A T-shaped 15 kV cable connector needs an earthed skin over its cured rubber insulation, 20,000 a year, for damp switchgear, with 5,000 Ω at most from any point to an earth lead with an M4 ring terminal. Measured from the crossing of the head's axis x and the leg's axis y, the insulation is 66 mm across from x = −24 to 40 and necks to 61 mm at both ends, x = −40 and 59, and from there a lip 66 mm across runs to x = 60, behind the skin; down the leg it is 65.5 mm across to y = −112, then tapers to 51.5 mm at y = −180, where it stops. Below that, the skin itself must touch the conductive end of a 41.5 mm cable adapter that reaches y = −205 and that the cable swells to between 42.4 and 45 mm above y = −187; a push-on cap grips a 66 mm collar at the rear, and the next phase leaves 80 mm across.

Resistance would allow a far thinner wall. In conductive EPDM of 100 Ω·cm, 2.5 mm gives 5.3 cm² round the leg, so the full 24.2 cm of height has about 450 Ω, an eleventh of the limit. The 2.5 mm is there so that the rubber fills the mould and doesn't tear in handling.

I inject it last, over the insulation, which then serves as the core inside the head. The mould parts in the plane of both axes, and the earth tab lies in that plane: 8 mm thick, with a 12 mm round eye and a 4.5 mm hole for the M4 screw.

Below y = −180 the skin thickens into a cuff with a 41 mm bore, 0.5 mm under the free adapter and at least 1.4 mm under it where the cable swells it, so the two stay in contact. It ends at y = −206.5, 5 mm thick, with a 1.5 mm radius to lead the adapter in.

The head is 71 mm across and steps down to the cap's 66 mm collar at x = 44. A date wheel is sunk 0.5 mm into the leg.

The part in build123d (millimetres):

```python
"""Outer screen."""

from build123d import *

BODY_D, HEIGHT, SPACING = 71, 242, 100
SHOULDER_X, FRONT_STEP_X, REAR_STEP_X = -40, -26, 42
REAR_X = SHOULDER_X + SPACING  # stacked bodies meet face to face, with no air between
FRONT_COLLAR_D, REAR_COLLAR_D = 68, 66
STEP_RUN, STEP_R, SHOULDER_R, CROTCH_R = 2, 1.5, 3, 2
LIP = 1  # the insulation covers the jacket's rear end
JACKET = 2.5  # wall of the outer screen
LEAD_IN = 1.5  # radius at the leg's mouth
LEG_D, TAPER_Y = 70.5, -112
MOUTH_Y = BODY_D / 2 - HEIGHT
MOUTH_D, LEG_BORE, MOUTH_R = 51, 41, 3
EYE, EYE_D = (-40, -149), 4.5  # ISO 273 clearance for the M4 screw of an earth lead
TAB_R, TAB_T, TAB_BLEND, TAB_ROOT = 6, 8, 1, [(-28, -118), (-28, -160)]
DATE_Y, DATE_D, DATE_HUB_D, DATE_LINE, DATE_DEPTH, MONTHS = -66, 10, 6, 0.6, 0.5, 12
CHAMBER_D, CHAMBER_Y, SLOT_FRONT_Y, SLOT_REAR_Y, PALM_PLAY = 38, -54, -20, -28, 2
SEAT_Y, CUFF_Y = -105, -180
PALM_T = 8


def outline(*corners, plane=Plane.XY):
    """A closed section; a corner's third number is its radius."""
    with BuildSketch(plane) as section:
        Polygon(*[corner[:2] for corner in corners], align=None)
        for u, v, radius in (corner for corner in corners if len(corner) == 3):
            fillet(section.vertices().sort_by_distance((u, v, 0))[0], radius)
    return section.sketch


def jacket_skin():
    """The outer screen's outside, with its earth tab and date wheel."""
    head, front, rear, leg = BODY_D / 2, FRONT_COLLAR_D / 2, REAR_COLLAR_D / 2, LEG_D / 2
    with BuildPart() as skin:
        revolve(outline((SHOULDER_X, 0), (REAR_X - LIP, 0), (REAR_X - LIP, rear), (REAR_STEP_X + STEP_RUN, rear, STEP_R),
                        (REAR_STEP_X, head, STEP_R), (FRONT_STEP_X, head, STEP_R), (FRONT_STEP_X - STEP_RUN, front, 2 * STEP_R),
                        (SHOULDER_X, front, SHOULDER_R)), Axis.X)
        revolve(outline((0, 0), (0, MOUTH_Y), (MOUTH_D / 2, MOUTH_Y, MOUTH_R), (leg, TAPER_Y), (leg, 0)), Axis.Y)
        fillet(skin.edges().filter_by(GeomType.BSPLINE), CROTCH_R)
        with BuildSketch():
            with BuildLine():
                CenterArc(EYE, TAB_R, 0, 360)
                Line(*TAB_ROOT)
            make_hull()
            with Locations(EYE):
                Circle(EYE_D / 2, mode=Mode.SUBTRACT)
        extrude(amount=TAB_T / 2, both=True)
        fillet(skin.edges(Select.NEW), TAB_BLEND)
        with BuildSketch(Plane((0, DATE_Y, leg - DATE_DEPTH))):
            Circle(DATE_D / 2)
            Circle(DATE_D / 2 - DATE_LINE, mode=Mode.SUBTRACT)
            with PolarLocations(DATE_HUB_D / 2, MONTHS):
                Rectangle((DATE_D - DATE_HUB_D - DATE_LINE) / 2, DATE_LINE, align=(Align.MIN, Align.CENTER))
        extrude(amount=2 * DATE_DEPTH, mode=Mode.SUBTRACT)
    return skin.part


def jacket_room():
    """The inside of the outer screen, down to the cuff."""
    head, front, rear, leg = (d / 2 - JACKET for d in (BODY_D, FRONT_COLLAR_D, REAR_COLLAR_D, LEG_D))
    cuff = leg - (LEG_D - MOUTH_D) / 2 * (CUFF_Y - TAPER_Y) / (MOUTH_Y - TAPER_Y)
    with BuildPart() as room:
        revolve(outline((SHOULDER_X, 0), (REAR_X - LIP, 0), (REAR_X - LIP, rear), (REAR_STEP_X + 1, rear), (REAR_STEP_X - STEP_RUN, head),
                        (FRONT_STEP_X + STEP_RUN, head, SHOULDER_R), (FRONT_STEP_X - 1, front, 2 * SHOULDER_R), (SHOULDER_X, rear)), Axis.X)
        revolve(outline((0, 0), (0, CUFF_Y), (cuff, CUFF_Y, 3), (leg, TAPER_Y), (leg, 0)), Axis.Y)
        fillet(room.edges().filter_by(GeomType.BSPLINE), CROTCH_R)
    return room.part


def leg_bore():
    """The whole bore of the leg; only its stretch through the cuff, 41 mm across, cuts this part."""
    chamber, slot = CHAMBER_D / 2, PALM_T + PALM_PLAY
    with BuildPart() as bore:
        revolve(outline((0, 0), (0, MOUTH_Y), (LEG_BORE / 2, MOUTH_Y), (LEG_BORE / 2, SEAT_Y), (chamber, SEAT_Y), (chamber, 0)), Axis.Y)
        funnel = outline((0, 0), (0, SLOT_FRONT_Y), (-LEG_BORE / 2, CHAMBER_Y), (-LEG_BORE, MOUTH_Y),
                         (LEG_BORE, MOUTH_Y), (LEG_BORE / 2, CHAMBER_Y), (slot, SLOT_REAR_Y), (slot, 0))
        extrude(funnel, LEG_BORE, both=True, mode=Mode.INTERSECT)
    return bore.part


with BuildPart() as screen:
    add(jacket_skin())
    add([jacket_room(), leg_bore()], mode=Mode.SUBTRACT)
    fillet(screen.faces().sort_by(Axis.Y)[0].inner_wires()[0].edges(), LEAD_IN)

result = screen.part
```
